The tilt hinge on the back of a television has moving steel ears and a nut that should be out of sight and reach. The owner takes the cover off without tools to reach the hinge screws.

Datum: picture centre, level with the bezel's front face; X right as seen from behind, Y up, Z rearward, in mm.

- Recess in the rear cover: floor at Z 102, X ±86, top edge at Y 70, open at the bottom, where the floor ends at Y −128. The back beside and above it is at Z 118.
- Four slots in the floor, which is 3.2 thick, with 5.8 free in front of them, inside the set: 4 × 20, long side along Y, centred at X ±78.2, Y −30 and 45.
- Hinge plate: X ±73, Y −147 to 62, screw heads up to Z 109.
- Ears and pin: X −47 to 63, Y −147 to −76, up to Z 139. From Y −98 upward the longer ear slopes at 45° down to Z 117; a tongue between the ears, at Y −80 to −76, reaches Z 129.
- Tilt axis at Y −120, Z 122. The stand's 70 mm wide yoke leaves downward from it and swings from 5° forward to 20° rearward.
- Indoors, no load but handling.
- 100,000 a year.

This is a light hood that must come off by hand, so I mould it in ABS with 2 mm walls and integral snap hooks.

It is 168 mm wide and ends at Y 68, which leaves 2 mm to the recess at the sides and top. The upper part lies at Z 118, flush with the back around it. Only over the pivot does it rise to Z 142, which leaves 1 mm inside above the ears. A notch 74 mm wide at the rear, open at the bottom, lets the yoke swing; the gap is at least 1.3 mm a side.

Four hooks, 1.9 mm thick, drop through the slots and catch under the floor by 0.6 mm. Their catch faces stand at 40° to the pull, so a firm pull frees all four. With about 17 mm of free leg the strain is 1.5 × 1.9 × 0.6 / 17² = 0.6%, low for ABS.

The wall is open outside each hook, so the mould forms the barbs without slides.

The model, in OpenSCAD:

```openscad
// Hinge cover.

$fn = 96;

REAR_WALL = 3.2;
THIN = 2;
WIDTH = 898;
HEIGHT = 460;
HUMP_Z = 118;
RECESS_Z = 102;
HOOK_W = 18;
HOOK_T = 1.9;
HOOK_PLAY = 0.2;
RAMPED = [40, 0.6];
HINGE_HOOKS = [for (way = [-1, 1], y = [-30, 45]) [way * 80, y, way, RECESS_Z - REAR_WALL, RAMPED]];
AXIS_Y = -120;
AXIS_Z = 122;
YOKE_X = 35;
HOOD_X = 84;
HOOD_TOP = 68;
HOOD_BOTTOM = AXIS_Y - 32;
HOOD_Z = AXIS_Z + 20;
eps = 0.01;

function unit(v) = v / norm(v);

// The arc that rounds the corner p between its neighbours a and b.
function fillet(a, p, b, r) =
    let (
        u = unit(a - p),
        v = unit(b - p),
        half = acos(u * v) / 2,
        inward = unit(u + v),
        centre = p + inward * r / sin(half),
        middle = atan2(-inward.y, -inward.x),
        sweep = sign(cross(u, v)) * (90 - half),
        steps = ceil($fn / 4)
    )
    [for (i = [0 : steps])
        let (angle = middle + sweep * (1 - 2 * i / steps))
        centre + r * [cos(angle), sin(angle)]];

// A block that is w x h at z0 and narrows toward z1.
module slab(w, h, r, z0, z1, draft = 1, at = [0, 0]) {
    length = abs(z1 - z0);
    inset = length * tan(draft);
    translate([at.x, at.y, z0])
        mirror([0, 0, z1 < z0 ? 1 : 0])
            if (r > 0) {
                hull()
                    for (x = [-1, 1], y = [-1, 1])
                        translate([x * (w / 2 - r), y * (h / 2 - r), 0])
                            cylinder(h = length, r1 = r, r2 = r - inset);
            } else {
                linear_extrude(height = length, scale = [1 - 2 * inset / w, 1 - 2 * inset / h])
                    square([w, h], center = true);
            }
}

module span(x0, y0, x1, y1, r, z0, z1, draft = 1) {
    slab(x1 - x0, y1 - y0, r, z0, z1, draft, [(x0 + x1) / 2, (y0 + y1) / 2]);
}

// A snap hook, or the window over its barb.
module hook(angle, barb, window) {
    tip = HOOK_PLAY + barb;
    lean = 45 * tan(0.6);
    ramp = tan(90 - angle);
    catch = -0.3 - barb * ramp;
    leg = [
        [0.1 - HOOK_T, -4],
        [-0.3, -4],
        [tip, -1.4],
        [tip, catch],
        [0, catch + tip * ramp],
        [-lean, 45],
        [-lean - HOOK_T, 45]
    ];
    profile = window ? [leg[3], [6, catch], [9, 45], leg[5], leg[4]] : leg;
    intersection() {
        rotate([90, 0, 0])
            linear_extrude(height = 2 * HOOK_W, center = true)
                polygon(profile);
        slab(30, HOOK_W + 0.5 + (window ? 2 : 0), 0, 45, -5, 0.6);
    }
}

module hooks(places, window = false) {
    for (place = places) {
        way = place[2];
        catch = place[4];
        translate([place[0], place[1], place[3]])
            rotate([0, 0, 90 - 90 * way])
                hook(catch[0], catch[1], window);
    }
}

// The hinge cover as a solid, or with a wall the room inside it.
module hood(wall, bottom = RECESS_Z) {
    flat = HUMP_Z - wall;
    high = HOOD_Z - wall;
    r = 12 - wall;
    side = [
        [HOOD_TOP + 5, 90],
        [HOOD_TOP + 5, flat],
        [AXIS_Y + 70 - wall / 3, flat],
        [AXIS_Y + 34 - wall / 3, high],
        [HOOD_BOTTOM + 1 + wall, high],
        [HOOD_BOTTOM + wall, 90]
    ];
    intersection() {
        rotate([90, 0, 90])
            linear_extrude(height = 2 * (HOOD_X + 5), center = true)
                polygon(concat(
                    [side[0], side[1]],
                    fillet(side[1], side[2], side[3], r),
                    fillet(side[2], side[3], side[4], r),
                    fillet(side[3], side[4], side[5], r),
                    [side[5]]
                ));
        span(wall - HOOD_X, HOOD_BOTTOM - 20, HOOD_X - wall, HOOD_TOP - wall, 5 - wall, bottom, HOOD_Z + 1);
    }
}

module hood_notch() {
    span(-YOKE_X - 2, HOOD_BOTTOM - 20, YOKE_X + 2, AXIS_Y + 10, 2, HOOD_Z + 1, RECESS_Z - eps);
}

module hinge_cover() {
    difference() {
        hood(0);
        hood(THIN, RECESS_Z - eps);
        hood_notch();
        hooks(HINGE_HOOKS, true);
    }
    intersection() {
        hooks(HINGE_HOOKS);
        span(-WIDTH, -HEIGHT, WIDTH, HEIGHT, 0, 0, HUMP_Z, 0);
    }
}

hinge_cover();
```
